This is the fixed outer ring of a cycloidal reducer. Sizes run from its front clamping face, angles from the horizontal.
- Holds twelve pins for 11 mm seats, on a 150 mm circle, the first at the top. Each carries a free roller 16 mm across and 27.6 mm long.
- A pin takes up to 1.4 kN, from discs at 3 to 15 mm and 21 to 33 mm. The ring resists 310 N m in all.
- The casings on both sides have centring recesses 165 mm across and 3.9 mm deep, behind 0.5 mm gaskets. Their clamping faces leave 36 mm between the gaskets.
- Six M10 bolts on a 182 mm circle, the first at the top, pass through.
- A nameplate is fixed by two 2 mm rivets, 33 mm apart round the rim, centred at 113.5° and 19.5 mm.
- Grease inside, at about 110 °C. Outside at most 210 mm across.
- 2,000 a year.

The ring must hold twelve pins accurately and keep its size when hot, so it is grey iron, sand cast and machined. The 11 mm seats are drilled and reamed in full metal; the 147 mm bore then opens them. Each opening is about 10.5 mm wide, so a pin can't fall inwards.

A relief 28 mm wide and 167 mm across gives the rollers 0.2 mm at each end and 0.5 mm behind. It leaves an 8 mm seat at each end of a pin, where the worst load presses at about 12 MPa.

Registers 4 mm high stand on both faces, 0.02 mm under the recesses they centre in. The rim is 204 mm across, which puts almost 6 mm outside the bolt holes. Inside them the wall to the relief is only about 2 mm. The rivet holes are 6 mm deep and stay blind.

The part in CadQuery (millimetres):

```python
"""Ring housing."""

import math
import cadquery as cq

SPIGOT_PLAY = 0.02  # on the diameter of both registers, H7/j6
RING_D = 204
AT_RING = 80
RING_W = 36
REGISTER_D, REGISTER_H = 165, 4  # the ring's two spigots
RING_BORE, RELIEF_D, RELIEF_W = 147, 167, 28
BOLTS = 6
BOLT_CIRCLE = 182
BOLT_HOLE_D = 10.5
RING_PINS = 12
RING_PIN_CIRCLE = 150
RING_PIN_HOLE = 11
PLATE_ANGLE = 113.5
AT_PLATE = 99.5
RIVET_D = 2
RIVET_L = 5
RIVET_PITCH = 33

RIVET_ANGLES = [PLATE_ANGLE + side * math.degrees(RIVET_PITCH / RING_D) for side in (-1, 1)]

RELIEF_START = (RING_W - RELIEF_W) / 2
RING_R = RING_D / 2
SPIGOT_R = (REGISTER_D - SPIGOT_PLAY) / 2
RING = [
    (RING_BORE / 2, -REGISTER_H),
    (SPIGOT_R - 0.6, -REGISTER_H),
    (SPIGOT_R, -REGISTER_H + 0.6),
    (SPIGOT_R, 0),
    (RING_R - 1, 0),
    (RING_R, 1),
    (RING_R, RING_W - 0.3),
    (RING_R - 0.3, RING_W),
    (SPIGOT_R, RING_W),
    (SPIGOT_R, RING_W + REGISTER_H - 0.6),
    (SPIGOT_R - 0.6, RING_W + REGISTER_H),
    (RING_BORE / 2, RING_W + REGISTER_H),
    (RING_BORE / 2, RELIEF_START + RELIEF_W),
    (RELIEF_D / 2, RELIEF_START + RELIEF_W),
    (RELIEF_D / 2, RELIEF_START),
    (RING_BORE / 2, RELIEF_START),
]


def hole_circle(diameter, count, hole_d):
    """Cutters for a circle of holes through the full width, the first at the top."""
    return (
        cq.Workplane("XY", origin=(0, 0, -REGISTER_H - 1))
        .polarArray(diameter / 2, 90, 360, count)
        .circle(hole_d / 2)
        .extrude(RING_W + 2 * REGISTER_H + 2)
    )


part = cq.Workplane("XZ").polyline(RING).close().revolve(360, (0, 0), (0, 1))
part = part.cut(hole_circle(RING_PIN_CIRCLE, RING_PINS, RING_PIN_HOLE))
part = part.cut(hole_circle(BOLT_CIRCLE, BOLTS, BOLT_HOLE_D))

rivet_hole = (
    cq.Workplane("YZ", origin=(RING_R, 0, AT_PLATE - AT_RING))
    .circle(RIVET_D / 2)
    .extrude(-(RIVET_L + 1))
)
for angle in RIVET_ANGLES:
    part = part.cut(rivet_hole.rotate((0, 0, 0), (0, 0, 1), angle))

result = part
```
